One of two rods that join the pistons of an air cylinder to its tooling plate and also guide that plate. Datum: the floor of the piston's pilot; z runs forward.

- Piston: pilot 6 mm wide and 1 mm deep, with an M3 thread 6.3 mm deep below its floor.
- Tooling plate: 6 mm pilot, 2 mm deep, with its floor at z = 67.1. An M3 screw reaches 5.3 mm into the rod.
- Bronze bushes of 5.99 mm bore and a lip seal run on the rod. Retracted, the wiper ends at z = 58.2.
- The rod must be held against turning while either end is tightened.
- Stopping pulls it with 200 N; tightening the piston adds about 500 N at that end. The tooling puts 2.15 N sideways at z = 73.1.
- The air may be damp.
- 10,000 are needed a year.

Damp air and a lip seal call for a smooth stainless rod. Cold-drawn 304 bar is turned at both ends, then ground centreless to 5.96 mm.

The piston end is an M3 spigot 5.5 mm long. A relief, 1.1 mm wide and 2.3 mm in diameter, lets the piston seat fully on the shoulder. It is the weakest section, at 4.15 mm². The 500 N of tightening and 200 N of stopping load give at most 170 MPa of tension, well inside the 400 MPa yield of cold-drawn bar.

The front end is tapped M3, 6.5 mm deep, for the plate's screw.

Two flats, 5 mm across and 4.5 mm long, take a spanner. They start 2.5 mm from the front end, so they lie between z = 60.1 and 64.6. That is just behind the plate and 1.9 mm outside the wiper when retracted, so they never run through the seal.

CAD program (build123d, mm):

```python
"""Piston rod. Origin: the tip of the M3 spigot; the brief's datum, where the shoulder meets the piston, is at z = 5.5 here."""

import math
from build123d import *

ROD = 6
M3, M4, M5 = 3, 4, 5
TAP_DRILL = {M3: 2.5, M4: 3.3, M5: 4.2}
THREAD_MOUTH = 0.1  # countersink round a tapped hole
LEAD, LEAD_ANGLE = 0.2, 30  # lead-in for seals and press fits, measured on the radius
CHAMFER, THREAD_TIP = 0.3, 0.4  # ends of shafts, spigots and threads
RUNNING = 0.04
LENGTH = 77
PLUG_LENGTH = 6
BUMPER_T = 2
REAR_GAP = 0.8  # between the bumper behind the piston and the plug that closes the bore, when retracted
HOLDER_STUB = 1.3
HOLDER_FLANGE = 1
MAGNET_T = 2
MAGNET_PLAY = 0.1
PISTON_LAND = 0.8
PISTON_FRONT_LAND = 1
PISTON_PILOT = 1
GUIDE_GROOVE_W = 2.1
PISTON_GROOVE_W = 1.8
SPIGOT, RELIEF_D, RELIEF_W = 5.5, 2.3, 1.1
ROD_THREAD, ROD_DRILLED = 6.5, 8.5
FLATS, FLATS_W, FLATS_FROM_END = 5, 4.5, 2.5  # for a 5 mm spanner
YOKE_GAP = 5.5
YOKE_PILOT = 2
DRILL_POINT = 140
LEAD_LENGTH = LEAD / math.tan(math.radians(LEAD_ANGLE))
ROD_D = ROD - RUNNING
HOLDER_LENGTH = HOLDER_STUB + HOLDER_FLANGE
HEAD_Z = HOLDER_LENGTH + MAGNET_T + MAGNET_PLAY
PISTON_GROOVE_Z = HEAD_Z + PISTON_LAND
GUIDE_GROOVE_Z = PISTON_GROOVE_Z + PISTON_GROOVE_W + PISTON_LAND
PISTON_LENGTH = GUIDE_GROOVE_Z + GUIDE_GROOVE_W + PISTON_FRONT_LAND
PISTON_Y = PLUG_LENGTH + REAR_GAP + BUMPER_T - HOLDER_STUB
BUMPER_Y = PISTON_Y + PISTON_LENGTH
YOKE_Y = LENGTH + YOKE_GAP
ROD_Y = BUMPER_Y - PISTON_PILOT - SPIGOT
ROD_LENGTH = YOKE_Y + YOKE_PILOT - ROD_Y
DOWN = (Align.CENTER, Align.CENTER, Align.MAX)


def rim(part, d, z):
    """The round edge of diameter d at height z."""
    return [e for e in part.edges().filter_by(GeomType.CIRCLE) if abs(2 * e.radius - d) < 1e-4 and abs(e.arc_center.Z - z) < 1e-4]


def point_length(d):
    return d / 2 / math.tan(math.radians(DRILL_POINT / 2))


def drilled(d, depth, mouth=0.0, angle=45, point=False):
    """The tool for a hole that goes down from z = 0, with a chamfer of width mouth at angle to its axis."""
    with BuildPart() as hole:
        Cylinder(d / 2, depth, align=DOWN)
        if mouth:
            Cone(d / 2, d / 2 + mouth, mouth / math.tan(math.radians(angle)), align=DOWN)
        if point:
            with Locations((0, 0, -depth)):
                Cone(0, d / 2, point_length(d), align=DOWN)
    return hole.part


def tapped(size, thread, depth, point=True):
    """The tool for a blind tapped hole that goes down from z = 0."""
    thread_part, core = drilled(size, thread, THREAD_MOUTH), drilled(TAP_DRILL[size], depth, point=point)
    with BuildPart() as hole:
        add([thread_part, core])
    return hole.part


end_thread = tapped(M3, ROD_THREAD, ROD_DRILLED)
with BuildPart() as rod:
    with BuildSketch(Plane.XZ):
        Polygon((0, 0), (M3 / 2, 0), (M3 / 2, SPIGOT - RELIEF_W), (RELIEF_D / 2, SPIGOT - RELIEF_W), (RELIEF_D / 2, SPIGOT),
                (ROD_D / 2 - LEAD, SPIGOT), (ROD_D / 2, SPIGOT + LEAD_LENGTH), (ROD_D / 2, ROD_LENGTH), (0, ROD_LENGTH), align=None)
    revolve(axis=Axis.Z)
    chamfer(rim(rod, M3, 0), THREAD_TIP)
    chamfer(rim(rod, ROD_D, ROD_LENGTH), CHAMFER)
    with Locations((0, 0, ROD_LENGTH)):
        add(end_thread, mode=Mode.SUBTRACT)
    with Locations((0, 0, ROD_LENGTH - FLATS_FROM_END)), PolarLocations(FLATS / 2, 2):
        Box(ROD, ROD, FLATS_W, align=(Align.MIN, Align.CENTER, Align.MAX), mode=Mode.SUBTRACT)

result = rod.part
```
